- Smooth lid for the upper arm of a brick-built toy robot; it hides the studs and is a visible colour accent.
- Sits on a brick with four studs, 4.8 mm across and 1.7 mm high, at ±4 mm in both directions from the middle.
- The brick below is 15.8 mm square. Neighbouring pieces may stand on the same 8 mm grid, so nothing may pass 8 mm from the middle.
- Height: one plate of the system, 3.2 mm.
- Pressed on by a child's thumb, at most about 90 N; must stay on when the arm is swung and come off by hand.
- Handled daily, indoors. 100,000 a year.

Four studs have to be gripped under a plain top, so this is a shallow ABS box, injection moulded in a mould without slides. At 15.8 mm square it stays 0.1 mm inside the grid on every side.

The walls are 1.5 mm thick and leave a 12.78 mm pocket. A central tube, 6.53 mm outside, touches all four studs from within. Walls and tube leave 4.78 mm for each 4.8 mm stud, so the grip is only 0.02 mm at the mouth and rises with the draft further in. That fit decides how the tile feels, and the mould is tuned for it.

The top is 1.2 mm thick. This leaves a pocket 2.0 mm deep, and the tile seats on its rim with 0.3 mm over the studs. The upper edges are rounded by 0.2 mm for the fingers.

The model, in CadQuery:

```python
"""Square tile."""

import math
import cadquery as cq

PITCH = 8.0
PLATE = 3.2
PLAY = 0.1  # each side of a piece stays this far inside the grid
TWO = 2 * PITCH - 2 * PLAY
ROOF = 1.2
STUD_D = 4.8
SEAT = STUD_D - 0.02  # what walls, tubes and pips leave for a stud at their mouth; their draft tightens it further in
TUBE_D = math.sqrt(2) * PITCH - SEAT
DRAFT = 0.6

depth = PLATE - ROOF
cavity = cq.Workplane("XY").rect(PITCH + SEAT, PITCH + SEAT).extrude(depth, taper=DRAFT)

# What grips the studs from inside: a tube between four
tube = cq.Workplane("XY").circle(TUBE_D / 2).extrude(depth, taper=-DRAFT)
bore = cq.Workplane("XY").circle(SEAT / 2).extrude(depth, taper=DRAFT)

tile = (
    cq.Workplane("XY")
    .rect(TWO, TWO)
    .extrude(PLATE, taper=DRAFT)
    .cut(cavity)
    .union(tube)
    .cut(bore)
    .faces(">Z")
    .edges()
    .fillet(0.2)
)

result = tile
```
